- Links the last joint of a robot arm to its tool flange, and is the visible outside between them.
- Datum: the joint's seam, positive toward the tool.
- Joint side: a sensor flange, 70 across, ends at 17. It has a 58 mm spigot 2.5 high, six M3 screws on a 64 mm circle that stand out 6 mm, and a 3.2 mm hole for a 3 mm clocking pin, which is pressed into this part and stands out 2.5 mm.
- Tool side: a flange 88 across begins at 25, with a 71 mm recess and four M3 screws on a 79 mm circle that reach down to 18.5.
- The wrist's cover, 88 across, ends 0.4 before the seam. Inside it a fixed ring, 81.2 across, reaches 3 past the seam.
- Cables pass the middle; a cable guard is bonded into the bore, on the spigot. Its ring is 8 mm high, and its post rises 18.6 mm from the spigot.
- Load: 100 N sideways, 97 mm from the seam; 24 N m of twist for seconds.
- Bare metal look; 50 a year.

The sensor flange and the tool flange use different screw circles, 64 and 79 mm, so one solid ring between them carries both. It is turned from 6061, drilled, and left bare for its metal look.

The ring is 8 mm thick from 17 to 25, with a 58 mm bore that fits the sensor's spigot. A raised rim of 70.97 mm stands 2.5 mm further and centres the tool flange. It also lengthens the bore to 10.5 mm, just enough for the spigot and the guard's ring.

Twist loads each inner screw with 24 / (6 × 0.032) = 125 N, and each outer one with 24 / (4 × 0.0395) = 152 N. The push, 72 mm beyond the tool flange's joint, pulls on an outer screw with about 4 × 7.2 / (4 × 0.079) = 91 N. M3 is ample for both.

From the ring a 2.4 mm skirt runs back to 0.4 mm short of the seam. It hides the sensor, and clears the fixed ring by 1 mm all round.

The part in CadQuery (millimetres):

```python
"""Wrist ring. z runs toward the tool from axis 6, the joint before the last; the brief's seam is at z = 52."""

import math
import cadquery as cq

HAND_SEAM = 52  # from axis 6 to the seam of axis 7
PLAY = 0.03
TIGHT = 0.03

SMALL_FACE = 17  # from the seam to the frame's face, on either side
SMALL_PILOT = 58
SMALL_CIRCLE = 64  # screw circle in the frames
SMALL_M = 3
SMALL_SCREWS = 6
DOWEL_D = 3
WRIST_R = 44
WALL = 2.4
GAP = 0.4
RING_SPLIT = 77
RING_SCREWS = 4
RING_CIRCLE = 79
RING_PILOT = 71


def chamfered(points):
    """An outline's points; a third number breaks that corner."""
    out = []
    for before, (*at, last), after in zip(points[-1:] + points[:-1], [(*p, 0)[:3] for p in points], points[1:] + points[:1]):
        out += [tuple(a + (b - a) * last / math.dist(at, to[:2]) for a, b in zip(at, to)) for to in ((before, after) if last else (after,))]
    return out


RING_FACE = HAND_SEAM + SMALL_FACE
RING_SPIGOT = RING_SPLIT + 2.5
WRIST_RING_SECTION = [(WRIST_R - WALL, HAND_SEAM + GAP), (WRIST_R, HAND_SEAM + GAP, 0.5), (WRIST_R, RING_SPLIT, 0.4), ((RING_PILOT - PLAY) / 2, RING_SPLIT),
                      ((RING_PILOT - PLAY) / 2, RING_SPIGOT, 0.5), (SMALL_PILOT / 2, RING_SPIGOT, 0.3), (SMALL_PILOT / 2, RING_FACE, 0.5), (WRIST_R - WALL, RING_FACE)]

ring = cq.Workplane("XZ").polyline(chamfered(WRIST_RING_SECTION)).close().revolve(360, (0, 0, 0), (0, 1, 0))

face = cq.Workplane("XY", origin=(0, 0, RING_FACE))
seat_screws = face.polarArray(SMALL_CIRCLE / 2, 0, 360, SMALL_SCREWS).circle(SMALL_M / 2).extrude(RING_SPIGOT - RING_FACE)
seat_dowel = face.polarArray(SMALL_CIRCLE / 2, -180 / SMALL_SCREWS, 360, 1).circle((DOWEL_D - TIGHT) / 2).extrude(RING_SPIGOT - RING_FACE)
ring_screws = face.polarArray(RING_CIRCLE / 2, 22.5, 360, RING_SCREWS).circle(3 / 2).extrude(RING_SPLIT - RING_FACE)

result = ring.cut(seat_screws).cut(seat_dowel).cut(ring_screws)
```
